This link of an arc-welding robot joins the shoulder reducer to the elbow reducer. Datum: the common plane of both output faces; the arm lies outside it.

- Shoulder: output 135 mm across, let in 4 mm; six M12 on a 92 circle, three at each end of the arm's long axis, 33° apart.
- Elbow, 570 mm higher: output 105 mm, let in 4 mm; six M10 on an 80 circle, three on each side, 28° apart.
- Peak torque 1,029 and 412 N m; bolts pulled to 45 and 22 kN.
- Stop buffers meet flanks 114 mm apart, 128 mm above the shoulder.
- A 20 mm stop post, 38 mm deep, enters from the reducers' side 141 mm below the elbow and 18 mm forward. It bends at 22 kN.
- Two 39 mm cable guards, one from each end, enter on the outer side and end inside. Their clamps sit 95 mm outside the datum, 126 and 346 mm up, each on two M6 screws 64 mm apart.
- Each output face has two 12 mm grease bores: 32 mm ahead of and behind the shoulder's axis, 26 mm above and below the elbow's. Old grease must drain from one of each pair to the arm's outer side, through a hole shut by an M6 screw.
- At the elbow's zero, a 4 mm pin passes through the arm into the elbow housing, 79.5 mm below the elbow's axis.
- Lowest possible mass; 1,500 a year.

Low mass and 1,500 a year lead to a sand casting in A356, temper T6, over a single core. The middle is a closed box with walls of about 10 mm. The outer side is open at both ends, so the cable guards get in and a wrench reaches the bolts.

The bolts hold by friction. At a coefficient of 0.1 the shoulder gives 6 × 45 kN × 46 mm × 0.1 = 1,240 N m, above the 1,029 peak. The floors under the heads are 35 and 27 mm thick. A bare M12 head would press on the casting with about 400 MPa, against a yield of 165. The shoulder seats are therefore spot-faced to 25 mm for 24 mm hardened washers, which bring it down to 146 MPa. A bare M10 head would press with 207 MPa, so the elbow's 19 mm seats take 18 mm hardened washers, which leave 138 MPa.

Both registers are cut from the flat side, so one set-up fixes their distance. A boss inside the back wall carries the stop post.

CAD program (CadQuery, mm):

```python
"""Lower arm.

The shoulder's axis runs along y through the origin; z points to the elbow, x forward.
The brief's datum is the plane y = -51, and the outer side looks toward -y.
L stands for the shoulder's axis, U for the elbow's.
"""

import math
import cadquery as cq

LOWER_LENGTH = 570
DRAFT, STOCK = 1, 3  # sand castings: degrees; machining stock
LEAD_IN = 0.5
MILLED_PLAY = 0.02  # the middle of H7: registers too large for the boring head are milled to a bore gauge, with a spring pass
PITCH = {3: 0.5, 4: 0.7, 5: 0.8, 6: 1, 8: 1.25, 10: 1.5, 12: 1.75}  # ISO 261
CLEAR = {3: 3.4, 4: 4.5, 5: 5.5, 6: 6.6, 8: 9, 10: 11, 12: 13.5, 16: 18}  # ISO 273
CYCLOID_40 = {"output": 135, "bolt_circle": 92, "spread": 33}  # ordered with M12 threads in the output
CYCLOID_20 = {"output": 105, "bolt_circle": 80, "spread": 28}
POST_D = 20
POST_DEEP = 38
POST_COLLAR_D = 28
ARM_BACK, HUB_FACE, HUB_SEAT = -49, -47, -51
LOWER_ROWS = [(0, 80, 84, 3), (40, 72, 101, 3.6), (85, 61, 110, 5), (130, 57, 111, 6), (240, 57, 111, 6), (380, 57, 111, 6),
              (420, 57, 106, 6), (470, 58, 85, 6), (520, 59, 63, 6), (570, 60, 48, 6)]
LOWER_ROOM = [(78, 46, 90, 6), (112, 47, 92, 8), (240, 47, 92, 8), (380, 47, 92, 8), (420, 47, 86, 8), (470, 47, 64, 7), (494, 46, 53, 6)]
LOWER_WALL = 10
SHOULDER_HUB_D, ELBOW_HUB_D, SHOULDER_BOSS_D, ELBOW_BOSS_D = 182, 142, 156, 125
U_POST = (18, ARM_BACK - 1, LOWER_LENGTH - 141)  # stops the elbow housing 2 degrees past the folded end of its travel and 1 past the open end
U_ZERO = 79.5  # radius at which a pin passes through the arm into the elbow's ring at zero
SHOULDER_WASHER_D = 24
SHOULDER_RECESS = [(-40, -60, 8), (0, -74, 70), (40, -60, 8), (40, 60, 60), (22, 106, 22), (-22, 106, 22), (-40, 60, 60)]
ELBOW_RECESS = [(-20, 402, 24), (20, 402, 24), (46, 468, 120), (59, 624, 52), (-59, 624, 52), (-46, 468, 120)]
SHOULDER_FLOOR, ELBOW_FLOOR, SHOULDER_PAD_D = -86, -78, 128
HUB_THREAD_CIRCLES = (108, 98)  # one M4 between two bolts of each hub
SADDLES, SADDLE_PITCH, SADDLE_PAD, SADDLE_SPOT = (126, 346), 64, -146, -157
NEAR, FAR = -1, 1  # the side along y from which a hole is made


def circle(z, d, angles):
    """Points (x, z) on a bolt circle round a hub's axis."""
    return [(d / 2 * math.cos(math.radians(a)), z + d / 2 * math.sin(math.radians(a))) for a in angles]


def crank_circle(size):
    return size["bolt_circle"] - 28


def bolt_groups(size):
    return [side + step * size["spread"] for side in (0, 180) for step in (-1, 0, 1)]


def outline(corners):
    """A polygon of (u, v, corner radius)."""
    wire = cq.Wire.makePolygon([cq.Vector(u, v, 0) for u, v, _ in corners], close=True)
    for u, v, radius in corners:
        corner = min(wire.Vertices(), key=lambda p: (p.Center() - cq.Vector(u, v, 0)).Length)
        wire = wire.fillet2D(radius, [corner])
    return wire


def disc(d):
    return cq.Sketch().circle(d / 2)


def oblong(width, height, radius):
    return cq.Sketch().rect(width, height).vertices().fillet(radius).reset()


def pad(sketch, spot, height, edge):
    """Extrudes a sketch toward -y, with draft and a rounded far edge."""
    return (cq.Workplane("XZ", origin=spot).placeSketch(sketch).extrude(height, taper=DRAFT)
            .faces("<Y").edges().fillet(edge))


def section(x, half, high, n):
    """Half a superellipse of fullness n across X, widest at z = 0, from where it leans in with draft."""
    lean = min(math.tan(math.radians(1.5 * DRAFT)) * high, 0.6 * half)
    fine = []
    for k in range(401):
        t = k * math.pi / 400
        r = abs(math.sin(t)) ** (2 / n) if 0 < k < 400 else 0
        y = (half - lean * r) * math.copysign(abs(math.cos(t)) ** (2 / n), math.cos(t))
        fine.append(cq.Vector(x, y, high * r))
    run = [0]
    for a, b in zip(fine, fine[1:]):
        run.append(run[-1] + (b - a).Length)
    points = [fine[0]]
    for k in range(1, 16):
        s = run[-1] * k / 16
        i = sum(r <= s for r in run) - 1
        points.append(fine[i] + (fine[i + 1] - fine[i]) * ((s - run[i]) / (run[i + 1] - run[i])))
    points.append(fine[-1])
    ways = [cq.Vector(0, -lean, way * high).normalized() * (run[-1] / 16) for way in (1, -1)]
    curve = cq.Edge.makeSpline(points, tangents=ways, parameters=list(range(17)), scale=False)
    base = cq.Edge.makeLine(cq.Vector(x, half, 0), cq.Vector(x, -half, 0))
    return cq.Wire.assembleEdges([curve, base])


def sculpted(rows, level, count):
    """Lofts rows of section() through evenly spaced stations, on curves that never overshoot them."""
    steps = [math.hypot(b[0] - a[0], max(abs(v - u) for u, v in zip(a[1:3], b[1:3]))) for a, b in zip(rows, rows[1:])]
    rates = [[(v - u) / h for u, v in zip(a, b)] for a, b, h in zip(rows, rows[1:], steps)]
    slopes = [rates[0], *([2 * p * q / (p + q) if p * q > 0 else 0 for p, q in zip(a, b)] for a, b in zip(rates, rates[1:])), rates[-1]]
    stations = []
    for i in range(count):
        s, k = i * sum(steps) / (count - 1), 0
        while k < len(steps) - 1 and s > steps[k]:
            s, k = s - steps[k], k + 1
        t, h = s / steps[k], steps[k]
        stations.append([(1 + 2 * t) * (1 - t) ** 2 * a + t * (1 - t) ** 2 * h * p + t * t * (3 - 2 * t) * b + t * t * (t - 1) * h * q
                         for a, b, p, q in zip(rows[k], rows[k + 1], slopes[k], slopes[k + 1])])
    place = cq.Location(cq.Plane(origin=(0, level, 0), xDir=(0, 0, 1), normal=(0, -1, 0)))
    return cq.Workplane(obj=cq.Solid.makeLoft([section(*row).moved(place) for row in stations]))


def bore(spots, d, start, end):
    """Cylinders at points (x, z), from one level of y to another."""
    return cq.Workplane("XZ", origin=(0, start, 0)).pushPoints(spots).circle(d / 2).extrude(start - end)


def turned(profile, spot, way):
    """A closed profile of (diameter, height over the spot), revolved about y."""
    plane = cq.Plane(origin=spot, xDir=(1, 0, 0), normal=(0, 0, way))
    return cq.Workplane(plane).polyline([(d / 2, h) for d, h in profile]).close().revolve(360, (0, 0, 0), (0, 1, 0))


def seat(spot, d, depth):
    """A fitting bore with a lead-in."""
    return turned([(0, -depth), (d, -depth), (d, -LEAD_IN), (d + 2 * LEAD_IN, 0), (0, 0)], spot, FAR)


def piloted(spot, way, d, depth, pilot, deep):
    """A hole with the pilot hole that is drilled ahead of a tap or reamer."""
    return turned([(0, -deep - 0.18 * pilot), (pilot, -deep), (pilot, -depth), (d, -depth), (d, 0), (0, 0)], spot, way)


def reamed(spot, way, d, depth):
    return piloted(spot, way, d, depth, d - 0.2, depth + 1)


def tapped(spot, way, d, depth):
    return piloted(spot, way, d, depth, round(d - PITCH[d] + 0.01, 1), depth + 2 * PITCH[d])


L_BOLTS = circle(0, CYCLOID_40["bolt_circle"], [90 + a for a in bolt_groups(CYCLOID_40)])
U_BOLTS = circle(LOWER_LENGTH, CYCLOID_20["bolt_circle"], bolt_groups(CYCLOID_20))
HUB_THREADS = [(x, SHOULDER_FLOOR - 2, z) for x, z in circle(0, HUB_THREAD_CIRCLES[0], [270 - CYCLOID_40["spread"] / 2])]
HUB_THREADS += [(x, ELBOW_FLOOR - 2, z) for x, z in circle(LOWER_LENGTH, HUB_THREAD_CIRCLES[1], [-CYCLOID_20["spread"] / 2])]
SADDLE_SCREWS = [(side * SADDLE_PITCH / 2, z) for z in SADDLES for side in (-1, 1)]
DRAINS = [(crank_circle(CYCLOID_40) / 2 - 2, SHOULDER_FLOOR, 0), (0, ELBOW_FLOOR, LOWER_LENGTH + crank_circle(CYCLOID_20) / 2)]  # old grease leaves here, after it has passed through the reducer


def lower_arm_body():
    def domed(row, way):
        z, half, deep, n = row
        return [(z + way * half * math.sqrt(1 - f * f), half * f, deep * f, n) for f in (0.12, 0.3, 0.5, 0.7, 0.87, 0.97)]

    rows = [*domed(LOWER_ROWS[0], -1), *LOWER_ROWS, *domed(LOWER_ROWS[-1], 1)[::-1]]
    body = sculpted(rows, ARM_BACK, 44)
    for d, z, size in ((SHOULDER_HUB_D, 0, CYCLOID_40), (ELBOW_HUB_D, LOWER_LENGTH, CYCLOID_20)):
        face = HUB_FACE + STOCK
        body = (
            body.union(pad(disc(d), (0, ARM_BACK, z), 14, 2))
            .union(cq.Workplane("ZX", origin=(0, ARM_BACK, z)).circle(d / 2).extrude(face - ARM_BACK, taper=DRAFT))
            .cut(cq.Workplane("XZ", origin=(0, face, z)).circle((size["output"] - 10) / 2).extrude(face - HUB_SEAT - 2.5, taper=20))
        )
    return (
        body.union(pad(disc(SHOULDER_BOSS_D), (0, ARM_BACK, 0), ARM_BACK - SHOULDER_FLOOR + 19, 3))
        .union(pad(disc(ELBOW_BOSS_D), (0, ARM_BACK, LOWER_LENGTH), ARM_BACK - ELBOW_FLOOR + 13, 4))
    )


def recess(corners, floor):
    """The room behind a hub, open toward -y, with a rounded edge at its floor."""
    return (cq.Workplane("XZ", origin=(0, floor, 0)).placeSketch(cq.Sketch().face(outline(corners))).extrude(floor + 190)
            .faces(">Y").edges().fillet(3))


def lower_arm_core():
    # pads under saddle and bracket
    saddle_pads = (cq.Workplane("XZ", origin=(0, SADDLE_PAD, 0)).pushPoints([(0, z) for z in SADDLES])
                   .rect(100, 20).extrude(SADDLE_PAD + 170))
    # gutter round the bolts' pad
    gutter = (
        cq.Sketch().face(outline(SHOULDER_RECESS).offset2D(-0.5)[0])
        .push([(0, -45)]).rect(100, 90, mode="i").reset()
        .circle(SHOULDER_PAD_D / 2, mode="s")
    )
    return (
        sculpted(LOWER_ROOM, ARM_BACK - LOWER_WALL, 20)
        .cut(saddle_pads)
        .union(recess(SHOULDER_RECESS, SHOULDER_FLOOR - 2))
        .union(cq.Workplane("XZ", origin=(0, SHOULDER_FLOOR + 1, 0)).placeSketch(gutter).extrude(7))
        .union(recess(ELBOW_RECESS, ELBOW_FLOOR - 2))
        .cut(pad(oblong(30, 50, 3), (0, ELBOW_FLOOR, LOWER_LENGTH - 25), 5, 1))
        .cut(pad(disc(32), (0, ELBOW_FLOOR, LOWER_LENGTH), 8, 2))
        .cut(pad(oblong(44, 30, 4), (0, ARM_BACK - 5, 467), 17, 2))
        # boss round the post
        .cut(pad(disc(2 * POST_D + 2), (U_POST[0], ARM_BACK - 5, U_POST[2]), ARM_BACK - 5 - U_POST[1] + POST_DEEP + 2, 3))
    )


piece = lower_arm_body().cut(lower_arm_core())

# faces and seats
piece = (
    piece
    .cut(bore([(0, 0)], SHOULDER_HUB_D + 6, HUB_FACE, HUB_FACE + STOCK + 1))
    .cut(bore([(0, LOWER_LENGTH)], ELBOW_HUB_D + 6, HUB_FACE, HUB_FACE + STOCK + 1))
    .cut(seat((0, HUB_FACE, 0), CYCLOID_40["output"] + MILLED_PLAY, HUB_FACE - HUB_SEAT))
    .cut(seat((0, HUB_FACE, LOWER_LENGTH), CYCLOID_20["output"] + MILLED_PLAY, HUB_FACE - HUB_SEAT))
    .cut(bore([(U_POST[0], U_POST[2])], POST_COLLAR_D + 2, U_POST[1], U_POST[1] + STOCK))
    .cut(bore(L_BOLTS, SHOULDER_WASHER_D + 1, SHOULDER_FLOOR, SHOULDER_FLOOR - STOCK - 1))
    .cut(bore(U_BOLTS, 19, ELBOW_FLOOR, ELBOW_FLOOR - STOCK - 1))
    .cut(bore(SADDLE_SCREWS, 13, SADDLE_SPOT, SADDLE_SPOT - STOCK - 1))
)
for x, y, z in DRAINS:
    piece = piece.cut(bore([(x, z)], 17, y, y - STOCK - 1))

# holes
piece = (
    piece
    .cut(bore(L_BOLTS, CLEAR[12], HUB_SEAT, SHOULDER_FLOOR - 3))
    .cut(bore(U_BOLTS, CLEAR[10], HUB_SEAT, ELBOW_FLOOR - 3))
    .cut(bore(SADDLE_SCREWS, CLEAR[6], SADDLE_PAD + 1, SADDLE_SPOT))
    .cut(reamed(U_POST, FAR, POST_D, POST_DEEP + 3))
    .cut(reamed((0, ARM_BACK, LOWER_LENGTH - U_ZERO), FAR, 4, LOWER_WALL + 1))
)
for x, y, z in DRAINS:
    piece = piece.cut(bore([(x, z)], 5, HUB_SEAT, y - 1)).cut(tapped((x, y, z), NEAR, 6, 10))
for spot in HUB_THREADS:
    piece = piece.cut(tapped(spot, NEAR, 4, 8))

result = piece
```
